A steel bar hangs level just above a walking patient's head and holds the harness straps apart. It needs a soft outer cover that heads and hands can bump into.

- Bar: 6 mm thick and 470 mm long. It is 44 mm high at the ends and rises to 66 mm in the middle.
- A foam slab 20 mm thick and 480 mm long lies on each side, so the packed bar is 46 mm wide. The slabs are 34 mm high and start 14 mm above the bar's underside.
- Two lugs, 6 mm thick and 28 mm wide, point down through the cover 205 mm either side of the middle. Fillets of 2.5 mm join them to the bar's underside.
- A third eye points up in the middle. A separate 46 mm strip closes the top round it.
- Edge tape is sewn on afterwards.
- The cover carries none of the patient's weight.
- Wiped daily. Quantity: 120 a year.

Bumps come mostly from below, so no seam should lie there. I cut the cover as one piece of 4 mm padded cloth and fold it up on both sides of the bar, which leaves its long edges at the top.

Folded, it is 46 mm wide inside, to fit bar and foam. The lower bends have a 12 mm inside radius, which rounds the edges. At 494 mm long it reaches 7 mm past the foam at each end.

If the bar stood on the cover's floor, only 4 mm of cloth would lie between its 6 mm steel edge and a head. So I set the floor 20 mm below the steel, with a foam strip between them. I ask the foam's designer for that strip: 20 mm thick, 46 mm wide and 480 mm long, with its lower edges rounded to 12 mm and two slots like the cover's for the lugs. I ask the bar's designer for lugs 20 mm longer, so that the links in their eyes stay clear below the cover. The underside comes 20 mm nearer the patient's head, and the harness hangs 20 mm lower until its straps are shortened.

The fold alone leaves both ends open, where fingers could reach the steel's ends and wiping would wet the foam. I ask the closing strip's designer to run it on down each end, to be sewn in there. It goes 72 mm down, from the sides' top edges to the floor, and its tips are rounded to 12 mm to suit the bends. The 7 mm past the foam leave room for its 4 mm of cloth. Only the short seams at its tips touch the underside, at the very ends and 12 mm past the steel.

The sides are 76 mm high at the ends and 106 mm in the middle. They follow the bar's rise in smooth 110 mm curves and stand above the steel everywhere, leaving room for the closing strip.

Two slots of 7 × 33 mm lie on the centre line, 205 mm from the middle. They pass the lugs with 0.5 mm a side in thickness and 2.5 mm in width, so little of the inside shows. The room in width lets the cloth be a little out over the 410 mm between the lugs; the fillets at the lugs' roots lie higher up, in the foam strip's slots. The end corners are rounded to 8 mm for the edge tape.

The part in build123d (millimetres):

```python
"""Spreader cover."""

import math
from build123d import *

EDGE_R = 0.5
SWING_X = 205
CORE_T = 6
PAD_T = 20
COVER_T, COVER_L, COVER_Z, COVER_END_TOP, COVER_TOP, COVER_BEND, COVER_R = 4, 494, 2024, 2100, 2130, 12, 8  # 20 mm of foam lies between its floor and the steel
HUMP_FLAT, HUMP_FOOT, HUMP_R = 24, 145, 110
LUG_SLOT = (7, 33)
COVER_INSIDE = CORE_T + 2 * PAD_T
SIDES = (-1, 1)


def heading(angle):
    return Vector(math.cos(math.radians(angle)), math.sin(math.radians(angle)))


def course(stations):
    """The straights and turns of a band's centre line. A station (x, y, r) is a centre that it passes at radius r, anticlockwise if r is positive; its two ends have r = 0.
    Gives (start, end, direction) of each straight, and (radius, angle) of each turn between them."""
    straights = []
    for (x0, y0, r0), (x1, y1, r1) in zip(stations, stations[1:]):
        way = math.degrees(math.atan2(y1 - y0, x1 - x0) - math.asin((r1 - r0) / math.hypot(x1 - x0, y1 - y0)))
        straights.append((Vector(x0, y0) - heading(way + 90) * r0, Vector(x1, y1) - heading(way + 90) * r1, way))
    turns = [(abs(r), (b[2] - a[2]) % math.copysign(360, r)) for a, b, (_, _, r) in zip(straights, straights[1:], stations[1:])]
    return straights, turns


def course_edge(stations, aside=0):
    """The line that runs beside a course, so far to its left."""
    straights, turns = course(stations)
    with BuildLine() as edge:
        for start, end, way in straights:
            Line(start + heading(way + 90) * aside, end + heading(way + 90) * aside)
        for (x, y, r), (_, _, way), (_, angle) in zip(stations[1:], straights, turns):
            ThreePointArc(*[Vector(x, y) - heading(way + 90 + angle * share) * (r - aside) for share in (0, 0.5, 1)])
    return edge.line


def crest_course(drop, reach):
    """The hump along the top of the cover, so far below its edge."""
    low, top = COVER_END_TOP - COVER_Z, COVER_TOP - COVER_Z
    right = [(HUMP_FLAT, top - HUMP_R, drop - HUMP_R), (HUMP_FOOT, low + HUMP_R, HUMP_R + drop), (reach, low - drop, 0)]
    return [(-x, y, r) for x, y, r in reversed(right)] + right


COVER_FOLD = COVER_INSIDE / 2 - COVER_BEND
COVER_UNROLL = COVER_FOLD + math.pi / 2 * (COVER_BEND + COVER_T / 2) - COVER_BEND - COVER_T


def cover_outline(grow):
    """The unrolled cover, x across and y along it, grown all round."""
    reach = COVER_L / 2 + grow
    crest = course_edge(crest_course(-grow, reach)).moved(Location((COVER_UNROLL, 0, 0), -90))
    edge = COVER_UNROLL + COVER_END_TOP - COVER_Z + grow
    with BuildSketch() as outline:
        with BuildLine():
            add(crest)
            mirror(about=Plane.YZ)
            for end in SIDES:
                Line((-edge, end * reach), (edge, end * reach))
        make_face()
        fillet(outline.vertices().filter_by(lambda v: abs(v.Y) > reach - 0.01), COVER_R + grow)
    return outline.sketch


def cover_pattern():
    outline = cover_outline(0)
    with BuildSketch() as pattern:
        add(outline)
        with GridLocations(0, 2 * SWING_X, 1, 2):
            RectangleRounded(*LUG_SLOT, EDGE_R, mode=Mode.SUBTRACT)
    return pattern.sketch


pattern = cover_pattern()
thickness = COVER_T
fold = COVER_FOLD
radius = COVER_BEND
angle = 90
lift = 0

allowance = math.radians(angle) * (radius + thickness / 2)
pivot = Axis((fold, 0, lift + radius + thickness), (0, -1, 0))
middle = split(split(pattern, Plane.YZ), Plane.YZ.offset(fold), Keep.BOTTOM).moved(Pos(0, 0, lift))
wing = split(pattern, Plane.YZ.offset(fold + allowance)).moved(Pos(-allowance, 0, lift)).rotate(pivot, angle)
with BuildPart() as panel:
    extrude(middle, amount=thickness, dir=(0, 0, 1))
    revolve(panel.faces().filter_by(Axis.X).group_by(Axis.X)[-1], pivot, angle)
    extrude(wing, amount=thickness, dir=Vector(0, 0, 1).rotate(Axis((0, 0, 0), pivot.direction), angle))
    mirror(about=Plane.YZ)

result = panel.part
```
